- Upper end of a climbing robot's hull. It carries the safety line's eye and two equipment boxes.
- Datum: x from the centreline, y down from the nose's outside face, z from the belly's outer face.
- M8 eye bolt at x 0, z 130, with a 24 mm washer inside: 1.4 kN straight out of the nose in a fall.
- Belly plate: ledge at z 4, raised part to z 12; side sections at x ±140, with 4 mm pegs at y 8.5, z 100 and 150, scattering by 1.5 mm.
- Lid on z 175, sealed by a 5 mm cord that presses on the deck along y 46.5, hatch edge at y 52, M4 headed inserts at x 0 and ±120, y 38.
- Radio box: 18.4 mm hole at x −115, z 54.5, and a 4.4 mm slot at z 74.5. Switch box: 18.4 mm holes at z 39, x 60 and 87, the second slotted.
- Leads pass each 18.4 mm hole in a grommet for a 13 mm bore.
- Wet outside, dry inside; two needed yearly.

The 1.4 kN at the eye decides the shape. A 2.5 mm wall alone would bend, so the eye stands on a pad 8 mm thick between two ribs, each 3 mm thick and, with the wall, about 48 mm deep beside the eye. They run from 1 mm above the belly, where the bonded end wall takes over their load, to a beam, 7 mm wide, along the hatch's edge. Taken as a beam over that 155 mm span, the pair sees about 20 MPa, against 48 MPa for PA12. The washer presses with 1400 / 397 = 3.5 MPa.

Ribs like these cost little extra in powder-printed PA12, and no tool is needed for two pieces a year. Epoxy closes the pores.

Three collars, 18 mm across and 4 high, do two jobs. They locate the boxes, and their 13 mm bores hold the grommets, with mouths that stand 4 mm above the panel. A 4 mm peg keeps the radio box from turning. Slots for the side sections' pegs leave the length free.

CAD program (CadQuery, mm):

```python
"""Hull nose. Here y runs up from the ground under the robot's feet, and the nose's outside face lies at y 485; the brief's y is 485 less this one. x and z are the brief's, save in EYE_X and in the places of the boxes and their collars, where x stands for the brief's z and y for its x."""

import cadquery as cq

FOOT_H = 35
HULL_L, HULL_D = 450, 175
NOSE = FOOT_H + HULL_L
WALL, DECK, RIB_H = 2.5, 2.5, 10
SPLIT, FLANGE_H = 140, 12  # the hull is bonded from a belly and four printed sections
BELLY_T = 12
BELLY_EDGE = 4
BELLY_ROUND = 3
PEG_FLOAT = 1.5
SPLIT_PEGS = [(7.5, 100), (7.5, 150)]  # from 1 mm inside the end face, and from the belly's outer face
INSERT_HOLE = 8
BOSS_D = 10
EYE_X = 130
EYE_PAD = 8
EYE_RIB_AT = 15
EYE_RIB_H = 46
EYE_BEAM = 7
LID_FROM = 82
LID_TO = 454
LID_MID = (LID_FROM + LID_TO) / 2
HATCH_L, COAMING = 330, (2, 12)
LID_RIM_SCREWS = [(x, LID_MID + 179) for x in (-120, 0, 120)]
LID_INSERT = (5.6, 8, 0.8)
RADIO_AT = (54.5, -115)
SWITCH_AT = (39, 72)
COLLAR_D, COLLAR_BORE, COLLAR_H, BOX_PEG = 18, 13, 4, 20
ROCKER_AT = (0, -12)
JACK_AT = (0, 15)


def block(x0, x1, y0, y1, z0, z1):
    return cq.Workplane("XY").box(abs(x1 - x0), abs(y1 - y0), abs(z1 - z0)).translate(((x0 + x1) / 2, (y0 + y1) / 2, (z0 + z1) / 2))


def lid_insert_seats():
    """The insert's head lies flush with the deck."""
    body, head, high = LID_INSERT
    seats = cq.Workplane("XY", origin=(0, 0, HULL_D)).pushPoints(LID_RIM_SCREWS).circle(body / 2).extrude(-INSERT_HOLE)
    heads = cq.Workplane("XY", origin=(0, 0, HULL_D)).pushPoints(LID_RIM_SCREWS).circle((head + 0.3) / 2).extrude(-high)
    return seats.union(heads)


def end_section():
    """End wall, deck and coaming, with their flanges, ribs and lid screws."""
    hatch = LID_MID + HATCH_L / 2
    thick, deep = COAMING  # it keeps the deck flat under the cord
    under = HULL_D - DECK
    section = (
        cq.Workplane("YZ")
        .polyline([
            (NOSE, BELLY_EDGE), (NOSE, HULL_D), (hatch, HULL_D), (hatch, under - deep),
            (hatch + thick, under - deep), (hatch + thick, under), (NOSE - WALL, under), (NOSE - WALL, BELLY_EDGE),
        ])
        .close()
        .extrude(SPLIT, both=True)
        .edges("|X and >Y and >Z")
        .fillet(BELLY_ROUND)
    )
    for x0, x1, high in (
        (-SPLIT, -SPLIT + WALL, FLANGE_H),  # bonding flanges
        (SPLIT - WALL, SPLIT, FLANGE_H),
        (-45 - 1.5, -45 + 1.5, RIB_H),
        (45 - 1.5, 45 + 1.5, RIB_H),
    ):
        section = section.union(block(x0, x1, NOSE - WALL - high, NOSE - 1, BELLY_T + 1, HULL_D - 1))
        section = section.union(block(x0, x1, hatch, NOSE - WALL, under - high, HULL_D - 1))

    bosses = (
        cq.Workplane("XY", origin=(0, 0, HULL_D - INSERT_HOLE - 2))
        .pushPoints(LID_RIM_SCREWS)
        .circle((BOSS_D + 1.5) / 2)
        .extrude(INSERT_HOLE + 1)
    )
    section = section.union(bosses).cut(lid_insert_seats())

    for s in (-1, 1):  # the pegs' slots set the height of the deck and leave the length free
        slots = (
            cq.Workplane("YZ", origin=(s * SPLIT, 0, 0))
            .pushPoints([(NOSE - along - 1, up) for along, up in SPLIT_PEGS])
            .slot2D(2 * PEG_FLOAT + 4.3, 4.3)
            .extrude(WALL, both=True)
        )
        section = section.cut(slots)
    return section


nose = end_section()

# cable collars, which locate the boxes
collars = [(y, x) for x, y in (RADIO_AT, *[(SWITCH_AT[0] + a, SWITCH_AT[1] + b) for a, b in (ROCKER_AT, JACK_AT)])]
nose = nose.union(cq.Workplane("XZ", origin=(0, NOSE, 0)).pushPoints(collars).circle(COLLAR_D / 2).extrude(-COLLAR_H))
nose = nose.cut(
    cq.Workplane("XZ", origin=(0, NOSE - WALL, 0)).pushPoints(collars).circle(COLLAR_BORE / 2).extrude(-WALL - COLLAR_H)
)
nose = nose.union(cq.Workplane("XZ", origin=(RADIO_AT[1], NOSE, RADIO_AT[0] + BOX_PEG)).circle(2).extrude(-2))

# the safety eye's pad lies between two deep ribs, which carry a fall to the belly and to a beam along the hatch
hatch, root = LID_MID + HATCH_L / 2, NOSE - EYE_RIB_H
nose = nose.union(block(-EYE_RIB_AT, EYE_RIB_AT, NOSE - EYE_PAD, NOSE - 1, EYE_X - 16, EYE_X + 16))
rib = [(NOSE - 1, BELLY_T + 1), (NOSE - 1, HULL_D - 1), (hatch + 1, HULL_D - 1), (hatch + 1, HULL_D - DECK - COAMING[1]), (root, EYE_X - 20), (NOSE - WALL - RIB_H, BELLY_T + 1)]
for s in (-1, 1):
    nose = nose.union(cq.Workplane("YZ", origin=(s * EYE_RIB_AT, 0, 0)).polyline(rib).close().extrude(1.5, both=True))
nose = nose.union(block(-SPLIT, SPLIT, hatch + 1, hatch + EYE_BEAM, HULL_D - DECK - COAMING[1], HULL_D - 1))
nose = nose.cut(cq.Workplane("XZ", origin=(0, NOSE, EYE_X)).circle(8.4 / 2).extrude(EYE_PAD))

result = nose
```
